Here is a roller to design: the free-running one at the end of a small feeder belt. The belt is 176 mm wide and 1 mm thick, runs both ways at 0.3 m/s, and has no edge guides at the roller. Its inner face passes 25 mm above and below the axis.

The feeder's walls are 214 mm apart. On each sits a flanged ball bearing with a 12 mm bore, which stands 16 mm in from the wall. Its inner ring is locked by set screws, and only that ring, 20 mm across, may be touched. The roller may not reach into the walls. The bearings can be shifted to tension and steer the belt.

At peak the drive pulls 320 N in one run; take up to 640 N on the roller. It works in a dry hall, for 20 feeders a year.

Once the bearings are set, nothing else keeps the belt central here, so the roller has to. The drum is 50 mm across over its middle half, and its outer quarters fall by 0.3 mm in radius. This crown draws the belt back to the middle whichever way it runs.

The drum is 179 mm long, 1.5 mm more than the belt on each side. A 17 mm collar, 1 mm long, follows at each end. It touches only the bearing's inner ring. Over the collars the roller measures 181 mm, in 182 mm between the bearings, which leaves 1 mm of float.

The journals are 11.98 mm thick and 15 mm long, so they slip into the bearings and end short of the walls. Each takes 320 N at about 7.5 mm from its root: 2.4 N m, or 14 MPa. Aluminium 6061 is ample. The roller is turned against a tailstock, then anodised against wear.

The part in CadQuery (millimetres):

```python
"""Feed idler."""

import cadquery as cq

FEED_WIDTH = 220.0
WALL_THICK = 3.0
FEED_INSIDE = FEED_WIDTH - 2 * WALL_THICK
ROLLER_D, JOURNAL_D, COLLAR_D, COLLAR = 50.0, 12.0, 17.0, 1.0
CROWN = 0.3  # the outer quarters of a drum fall by this, which centres the belt
BEARING_THICK = 16.0
END_FLOAT = 1.0
FEED_ROLLER, FEED_JOURNAL = FEED_INSIDE - 2 * BEARING_THICK - END_FLOAT, 15.0
LEAD_IN = 0.5
PUSH_FIT = 0.02

length = FEED_ROLLER

drum, collar = length / 2 - COLLAR, length / 2
low, high = -collar - FEED_JOURNAL, collar + FEED_JOURNAL
journal, rim = JOURNAL_D - PUSH_FIT, ROLLER_D - 2 * CROWN

body = (
    cq.Workplane("XZ")
    .polyline([
        (0, low),
        (journal / 2, low),
        (journal / 2, -collar),
        (COLLAR_D / 2, -collar),
        (COLLAR_D / 2, -drum),
        (rim / 2, -drum),
        (ROLLER_D / 2, -drum / 2),
        (ROLLER_D / 2, drum / 2),
        (rim / 2, drum),
        (COLLAR_D / 2, drum),
        (COLLAR_D / 2, collar),
        (journal / 2, collar),
        (journal / 2, high),
        (0, high),
    ])
    .close()
    .revolve(360, (0, 0, 0), (0, 1, 0))
)

# lead-ins on the journal ends and the drum rims
body = body.faces("<Z or >Z").edges().chamfer(LEAD_IN)
body = body.edges(cq.selectors.RadiusNthSelector(-2)).chamfer(LEAD_IN)

result = body
```
